A roasting spit's drive socket, 25 mm in diameter, runs in a bought flanged bush with a 28 mm outside diameter and 15 mm of length behind its flange. Design the housing for this bush, which also joins the gear motor to a 3 mm steel carrier. A 36 mm hole in the carrier, on the shaft axis, clears the bush's 35 mm flange. The spit puts 75 N on the socket 39 mm beyond the housing's face on the carrier, and the motor gives 10 N m. From the shaft axis, two M4 x 30 screws sit at 43 mm to the machine's rear and 20 mm up, and at the opposite point. They pass the motor's 3 mm flange and end in threads in the carrier. A 4 mm cross pin holds the socket on the shaft, 7 mm from the motor's face, and must turn freely. The motor's leads need a clip with an M5 screw, 60 mm from the shaft axis to the machine's front. Expect 90 °C; 1,200 a year.

The thickness is settled by two things. The bush takes 15 mm and the cross pin needs 9 mm next to the motor, so 24.2 mm keeps the pin just clear of the bush. It also lets the 30 mm screws pass the motor's 3 mm flange and fill the carrier's threads.

I saw the block from 50.8 mm wide 6061-T6 flat bar and face both sides, so that bush and motor shaft are square to each other. Aluminium machines fast, which counts at 1,200 a year, and 90 °C does it no harm.

One 28 mm bore runs right through. The bush is pressed in from the carrier's side, where a chamfer leads it in, and behind it the socket turns with 1.5 mm of room all round. The motor screws have 4.5 mm clearance holes.

The block is 124 mm long and extends further to the front than to the rear, to carry the M5 thread for the cable clip.

The part in FreeCAD (millimetres):

```python
"""Bearing block. Lies between carrier and motor; its bush bears the socket and the spit's weight.

The origin is on the shaft axis, in the face on the carrier; x points to the machine's rear, y up and z away from the motor."""

import FreeCAD as App
import Part
from FreeCAD import Vector

BLOCK_Y = (-72, 52)
BLOCK_H = 50.8
BLOCK_T = 24.2
BUSH_OD = 28
CLIP_Y = -60
MOTOR_SCREWS = [(-43, -20), (43, 20)]


def hole(x, y, diameter):
    return Part.makeCylinder(diameter / 2, BLOCK_T, Vector(x, y, -BLOCK_T))


block = Part.makeBox(
    BLOCK_Y[1] - BLOCK_Y[0], BLOCK_H, BLOCK_T, Vector(BLOCK_Y[0], -BLOCK_H / 2, -BLOCK_T)
)
block = block.cut(hole(0, 0, BUSH_OD))
block = block.cut(
    Part.makeCone(BUSH_OD / 2, (BUSH_OD + 3) / 2, 1.5, Vector(0, 0, -1.5))
)
for x, y in MOTOR_SCREWS:
    block = block.cut(hole(x, y, 4.5))
block = block.cut(hole(CLIP_Y, 0, 5))  # M5 for the cable clip

result = block
Part.show(result)
```
